Around a robot's column stands a sheet-metal shroud, and this piece finishes and stiffens its open top. The shroud measures 380 x 350 mm outside with 40 mm corner radii, and its centre lies 15 mm behind the column's axis. On assembly the shroud is lowered over the column's head, a 200 x 200 mm plate centred on the axis. Afterwards a long hex key must reach four floor screws straight from above. Measured from the axis, they are at x = ±144 mm and y = 100 and −70 mm, with y pointing to the rear. Someone may lean a hand on the top. 600 are needed each year.

The top needs a flat frame that matches the shroud outside and leaves a large hole inside. I cut it from 3 mm DC01, so that it holds the thin walls in shape and bears a hand.

The outside repeats the shroud's 380 x 350 mm and its 40 mm corners, so the joint can be welded and dressed flush. The opening is 304 x 210 mm and centred on the column, not on the shroud. It passes the 200 mm head with 5 mm to spare at front and rear. It also leaves at least 5 mm from each floor screw's axis to the edge, enough for a hex key.

What remains is 38 mm wide at the sides, 55 mm at the front and 85 mm at the rear. Laser cutting suits this flat shape, and it is powder coated together with the shroud.

The model, in OpenSCAD:

```openscad
// Shroud rim.

$fn = 96;

SHROUD = [380, 350];
SHROUD_Y = 15;
SHROUD_CORNER = 40;
RIM = 3;
RIM_OPENING = [304, 210];
RIM_OPENING_CORNER = 8;

// A rectangle with round corners.
module slab(size, radius) {
    offset(r = radius)
        square([size[0] - 2 * radius, size[1] - 2 * radius], center = true);
}

module shroud_rim_sketch() {
    difference() {
        translate([0, SHROUD_Y])
            slab(SHROUD, SHROUD_CORNER);
        slab(RIM_OPENING, RIM_OPENING_CORNER);
    }
}

linear_extrude(height = RIM)
    shroud_rim_sketch();
```
